Three cooling fans sit in a 1 U drawer that is pulled out twice a year for vacuuming. We need the drawer's front, 60 a year. It closes an opening 410 mm wide in a space 44.45 mm high, level with the surrounding ears, whose faces stand 2.5 mm in front of the drawer's pan. From the middle of the opening, the pan has M3 threads at (±182, 8). It is 384.6 mm wide, and a slide fills the gap on each side of it; these slides should be hidden. Two pull tabs have M3 threads at (±195, ±9) and are screwed on from behind. Two snap-in lamps need openings of 8.5 x 20 mm at (−23.5, −1) and (1.5, −1). Someone may pull with 20 N at one tab only.

The drawer's front is a flat strip of aluminium 5052, laser cut and powder coated. At 2.5 mm thick it ends level with the ears beside it.

It is 409 mm wide, so it covers both slides and stays 0.5 mm inside the opening's walls on each side. The height of 43.65 mm leaves 0.8 mm in the 1 U, enough to slide past the units above and below.

Six holes of 3.4 mm take the M3 screws: two into the pan and two for each tab. The tabs sit 13 mm outside the pan's screws, so a pull bends the strip there. With 20 N on one tab it sees 20 × 13 / (40.25 × 2.5² / 6) = 6 MPa. No folded edge is needed.

The lamps snap into two plain rectangular openings.

CAD program (FreeCAD, mm):

```python
"""Fan face."""

import FreeCAD as App
import Part
from FreeCAD import Vector

U = 44.45
PANEL_GAP = 0.8
CLEAR = {2.9: 3.2, 3: 3.4, 4: 4.5, 5: 5.5, 6: 6.6, 10: 11, 12: 13.5}
FACE_T = 2.5
FAN_HOUSING_X = 205
TAB_X = 195
TAB_HOLES = 9
DRAWER_SCREWS = [(-182, 8), (182, 8)]
FAN_LAMPS_AT, FAN_LAMP_CUT = [(-23.5, -1), (1.5, -1)], (8.5, 20)


def pierce(points, d):
    """Round holes, through the face."""
    return [Part.makeCylinder(d / 2, FACE_T + 2, Vector(x, y, -1)) for x, y in points]


def cut_out(points, size):
    """Rectangular openings, through the face."""
    w, h = size
    return [Part.makeBox(w, h, FACE_T + 2, Vector(x - w / 2, y - h / 2, -1)) for x, y in points]


def block(w, h, z0, z1, r):
    box = Part.makeBox(w, h, z1 - z0, Vector(-w / 2, -h / 2, z0))
    upright = [e for e in box.Edges if e.BoundBox.ZLength > (z1 - z0) / 2]
    return box.makeFillet(r, upright)


def corners(w, h, x=0, y=0):
    return [(x + i * w / 2, y + j * h / 2) for i in (-1, 1) for j in (-1, 1)]


face = block(2 * FAN_HOUSING_X - 1, U - PANEL_GAP, 0, FACE_T, r=1)
face = face.cut(cut_out(FAN_LAMPS_AT, FAN_LAMP_CUT))
face = face.cut(pierce(DRAWER_SCREWS + corners(2 * TAB_X, 2 * TAB_HOLES), CLEAR[3]))

result = face
Part.show(result)
```
